Please design the cross member under the middle of a flat cover on a tote robot's chassis. The cover is 2 mm aluminium sheet with its underside 230 mm above the floor, and it would sag between the two side plates of the frame. Those are steel, with flat faces 560 mm apart.

Heights are from the floor, lengths from the drive axle. The member should sit near 95 mm from the axle. The free space runs from 60 to 130 mm, because the battery's plugs begin at 134 mm. Cables pass beneath, up to a height of 193 mm. A fitter may kneel on the cover, so count on 1,000 N at mid-span. The frame is welded and painted, and works indoors. One per robot, 300 a year.

A beam 560 mm long with 1,000 N in the middle sees 1,000 x 560 / 4 = 140 N m. I have 37 mm of height between cables and cover, so a stock 30 x 30 x 2 mm square tube in S235 fits. With its rounded corners, and less the 7 mm vent in its lower wall at mid-span, its section modulus there is about 1,520 mm³. That gives 92 MPa, against a yield strength of 235 MPa, and it sags 0.6 mm. A flat bar in the same room would be heavier for the same stiffness.

The tube is sawn square to 560 mm and welded to the side plates at both ends, with its top level with the cover's underside. It spans 80 to 110 mm from the axle and leaves 7 mm over the cables.

Both ends are closed by the welds, so the air inside needs a way out while they are made. A 7 mm vent in the middle of the lower wall provides it, where the cover doesn't need the surface.

CAD program (CadQuery, mm):

```python
"""Middle bearer."""

import cadquery as cq

DECK_T = 2
SKIRT_TOP = 232
FRAME_TOP = SKIRT_TOP - DECK_T
WEB_X = 280
BRACE, BRACE_WALL = 30, 2  # side and wall of the square tube
BEARER_Y = 95


def brace(half, y, z):
    """A length of square tube along x."""
    bore = BRACE - 2 * BRACE_WALL
    inside = cq.Workplane("XY").box(2 * half, bore, bore).edges("|X").fillet(BRACE_WALL)
    return (
        cq.Workplane("XY")
        .box(2 * half, BRACE, BRACE)
        .edges("|X")
        .fillet(2 * BRACE_WALL)
        .cut(inside)
        .translate((0, y, z))
    )


def make_middle_bearer():
    vent = (
        cq.Workplane("XY", origin=(0, BEARER_Y, FRAME_TOP - BRACE))
        .circle(7 / 2)
        .extrude(BRACE_WALL)
    )
    return brace(WEB_X, BEARER_Y, FRAME_TOP - BRACE / 2).cut(vent)


result = make_middle_bearer()
```
